The drum base of a medical robot arm needs a carrier for its electronics, wired on the bench and lowered over a 125 mm post. From the post's axis and the base plate's top: four M4 threads lie on a 156 mm circle at 45°, four M3 threads in the plate, for the switch and the resistor, lie 82 mm out toward 0°, 5.5 and 44.5 mm to each side of that line, an earth terminal stands at 90.5 mm radius at −45°, and cover tabs 11 mm wide, corner radius 2 mm, reach in to 97.5 mm at 56° and every 90°; the room ends at 114 mm radius and 140 mm height. Screw patterns are 86 x 58 mm (computer), 88 x 56 (safety board), 76 (controller), 66 (converter), 60 (battery), 39 twice (switch, resistor) and 40 x 40 for a 50 mm fan, which draws air from outside at 90°, 50 mm up; no unit is wider than 96 mm, the cased units weigh 0.6 kg together, and 100 carriers are needed a year.

The floor round the post is too small for all the units, so most of them hang on walls. One sheet of 2 mm 5052-H32, cut by laser, gives a floor with four arms. Three fold up with a 2 mm inside radius, and the fourth stays flat for the switch and the resistor. No tooling is needed.

The arms are 100 mm wide: enough for a 96 mm unit, and 0.7 mm clear of the cover tabs. The wings' outer faces stand 100 mm from the axis, so their corners reach √(100² + 50²) = 112 mm, inside the 114 mm limit. Two wings rise to 128 mm. The fan's wing stops at 79 mm and has a 46 mm air opening.

The 128 mm bore passes the post with 1.5 mm all round. Slanted edges between the arms leave the earth terminal free. The safety board's four holes are 4.2 mm, for standoffs clinched into the sheet.

The model, in CadQuery:

```python
"""Electronics tray. A floor round the pedestal with three wings. z = 0 is the underside of the base plate, 12 below its top"""

import math
import cadquery as cq


def named(**sizes):
    """Sizes that belong together."""
    return type("Sizes", (), sizes)


CLEAR = {2: 2.4, 2.5: 2.9, 3: 3.4, 4: 4.5, 5: 5.5, 6: 6.6}
BOARD = 1.6
PLATE = named(d=220, thickness=12)
TRAY = named(sheet=2, bend_radius=2, reach=100, half_width=50, bore=128)
TRAY_CIRCLE = 156
TRAY_CORNER = 70
WING_TOP = {90: 91, 180: 140, 270: 140}
FAN = named(square=50, depth=15, screws=40, z=62)
COMPUTER = named(angle=180, z=61, width=96, height=78, depth=33, across=86, up=58)
CONVERTER = named(angle=180, z=121, width=76, height=32, depth=20, across=66, up=0)
CONTROLLER = named(angle=270, z=45, width=86, height=48, depth=22, across=76, up=0)
SAFETY_BOARD = named(angle=270, z=106, width=96, height=64, depth=BOARD, across=88, up=56)
BATTERY = named(angle=90, z=27, width=70, height=17, depth=30, across=60, up=0)
NETWORK_SWITCH = named(x=82, y=-25, length=46, width=30, height=17, across=39)
BRAKE_RESISTOR = named(x=82, y=25, length=46, width=28, height=15, across=39)


def polar(radius, angle):
    return radius * math.cos(math.radians(angle)), radius * math.sin(math.radians(angle))


def circle_of(diameter, angles):
    return [polar(diameter / 2, angle) for angle in angles]


def spread(count, first=0):
    return [first + 360 * k / count for k in range(count)]


def four(first):
    return spread(4, first)


def unit_screws(unit):
    """Across and up on a wing."""
    return [(y * unit.across / 2, unit.z + z * unit.up / 2) for y in (-1, 1) for z in ((-1, 1) if unit.up else (0,))]


def floor_screws(unit):
    return [(unit.x, unit.y + way * unit.across / 2) for way in (-1, 1)]


def wing_holes(angle):
    """Diameter, across and up of each hole in a wing."""
    holes = [(4.2 if unit is SAFETY_BOARD else CLEAR[3], *spot) for unit in (COMPUTER, CONVERTER, CONTROLLER, BATTERY, SAFETY_BOARD) if unit.angle == angle for spot in unit_screws(unit)]
    if angle == FAN_UNIT.angle:
        holes += [(FAN.square - 4, 0, FAN.z), *[(CLEAR[3], *spot) for spot in unit_screws(FAN_UNIT)]]
    return holes


FAN_UNIT = named(angle=90, z=FAN.z, width=FAN.square, height=FAN.square, depth=FAN.depth, across=FAN.screws, up=FAN.screws)


def on_wing(angle):
    """A workplane on a wing's outer face, its z pointing outward and its y up."""
    return cq.Workplane(cq.Plane(origin=(*polar(TRAY.reach, angle), 0), xDir=(*polar(1, angle + 90), 0), normal=(*polar(1, angle), 0)))


def tray_outline(reaches):
    """The floor with an arm on each side, out to these distances at 0, 90, 180 and 270 degrees."""
    half, points = TRAY.half_width, []
    for angle, reach in zip(four(0), reaches):
        c, s = polar(1, angle)
        points += [(x * c - y * s, x * s + y * c) for x, y in ((TRAY_CORNER, -half), (reach, -half), (reach, half), (TRAY_CORNER, half))]
    return [(round(x, 3), round(y, 3)) for x, y in points]


def tray_floor_holes():
    return [(TRAY.bore, 0, 0), *[(CLEAR[4], *spot) for spot in circle_of(TRAY_CIRCLE, four(45))], *[(CLEAR[3], *spot) for spot in floor_screws(NETWORK_SWITCH) + floor_screws(BRAKE_RESISTOR)]]


sheet, radius, reach, half = TRAY.sheet, TRAY.bend_radius, TRAY.reach, TRAY.half_width
floor = PLATE.thickness
flat = reach - sheet - radius
bend = floor + sheet + radius

tray = cq.Workplane("XY", origin=(0, 0, floor)).polyline(tray_outline((reach, flat, flat, flat))).close()
for d, x, y in tray_floor_holes():
    tray = tray.moveTo(x, y).circle(d / 2)
tray = tray.extrude(sheet)

# middles of the bend's outer and inner arcs
(outer_x, outer_z), (inner_x, inner_z) = polar(radius + sheet, -45), polar(radius, -45)
for angle, top in WING_TOP.items():
    wing = (
        cq.Workplane(cq.Plane(origin=(0, 0, 0), xDir=(*polar(1, angle), 0), normal=(*polar(1, angle - 90), 0)))
        .moveTo(flat, floor)
        .threePointArc((flat + outer_x, bend + outer_z), (reach, bend))
        .lineTo(reach, top)
        .lineTo(reach - sheet, top)
        .lineTo(reach - sheet, bend)
        .threePointArc((flat + inner_x, bend + inner_z), (flat, floor + sheet))
        .close()
        .extrude(half, both=True)
    )
    tray = tray.union(wing)
    for d, y, z in wing_holes(angle):
        tray = tray.cut(on_wing(angle).moveTo(y, z).circle(d / 2).extrude(-sheet))

result = tray
```
